Robot users lead their own hoses and cables along the forearm to the gripper. They need fixed points to tie them to, clear of the casting and spread over roughly 250 mm. Two round bosses on top of the forearm, about 23 mm across and 176 mm apart, have M5 threads and level tops; between them the casting lies 5 to 11 mm lower, and 48 mm beyond the boss nearer the elbow it is still 2 mm lower. Lines may pull with 100 N in any direction at a tie, and the whole arm swings and rolls. Coolant splashes on it, and edges must not cut a hose. Make 800 a year.

One strip with a bent-up edge gives foot and tie points together. It is laser-cut from 4 mm S235, bent once and painted.

The foot is 274 mm long and rests on both bosses, with two 5.5 mm holes 176 apart. Along one side a lip stands 19 mm above the underside. It stiffens the strip where it bridges the gap between the bosses.

Three tabs, 18 mm wide and 117 apart, rise from the lip to 42 mm. Each has a 7 mm hole, 32 mm up, for a tie or a small clip. A 100 N pull there acts 28 mm above the foot. Even if only the tab's own width carried it, the stress would be 2,800 / 48 = 58 MPa.

The tabs' tops are rounded at 6 mm and the other free corners at 3 or 4, to spare the hoses. That alone leaves the laser-cut edges sharp, so all of them, the tie holes' rims too, are broken by 0.3 mm before painting; this isn't drawn.

CAD program (CadQuery, mm):

```python
"""Hose rail. x runs along the forearm from the robot's elbow axis; the bosses' tops lie at z = 0 and their centres at y = -14."""

import cadquery as cq

M5_CLEAR = 5.5  # clearance hole

RAIL_FROM = 572
RAIL_TO = 846
RAIL_TABS = (591, 708, 825)
RAIL_TAB = (18, 34)
RAIL_SCREWS = [(620, 0), (796, 0)]
RAIL_THICK = 4
RAIL_WIDE, RAIL_LIP = 28, 11

t = RAIL_THICK
bend_end = 2 * t  # the sheet is bent at a radius of one thickness
lip_top = bend_end + RAIL_LIP
tab_top = bend_end + RAIL_TAB[1]

# Laser-cut sheet on z = 0, bent up from its edge y = 0
piece = (
    cq.Workplane("YZ", origin=(RAIL_FROM, 0, 0))
    .moveTo(-RAIL_WIDE, 0)
    .lineTo(0, 0)
    .tangentArcPoint((bend_end, bend_end), relative=False)
    .lineTo(bend_end, tab_top)
    .lineTo(t, tab_top)
    .lineTo(t, bend_end)
    .tangentArcPoint((0, t), relative=False)
    .lineTo(-RAIL_WIDE, t)
    .close()
    .extrude(RAIL_TO - RAIL_FROM)
    .edges("|Z and <Y")
    .fillet(4)
)

# Gaps beside the tabs, down to the lip
tab_sides = [x + side * RAIL_TAB[0] / 2 for x in RAIL_TABS for side in (-1, 1)]
gap_sides = [RAIL_FROM - 1, *tab_sides, RAIL_TO + 1]
for left, right in zip(gap_sides[::2], gap_sides[1::2]):
    gap = cq.Workplane("XY", origin=(left, t - 1, lip_top)).box(
        right - left, t + 2, tab_top - lip_top + 1, centered=False
    )
    piece = piece.cut(gap)

# Corners of the lip and of the tabs
piece = piece.edges("|Y").filter(lambda e: abs(e.Center().z - lip_top) < 0.01).fillet(3)
piece = piece.edges("|Y").filter(lambda e: abs(e.Center().z - tab_top) < 0.01).fillet(6)

# Screw holes in the base, and a hole in each tab
screws = (
    cq.Workplane("XY", origin=(0, -RAIL_WIDE / 2, 0))
    .pushPoints(RAIL_SCREWS)
    .circle(M5_CLEAR / 2)
    .extrude(t)
)
openings = (
    cq.Workplane("XZ", origin=(0, bend_end, bend_end))
    .pushPoints([(x, RAIL_TAB[1] - 10) for x in RAIL_TABS])
    .circle(7 / 2)
    .extrude(t)
)

result = piece.cut(screws).cut(openings)
```
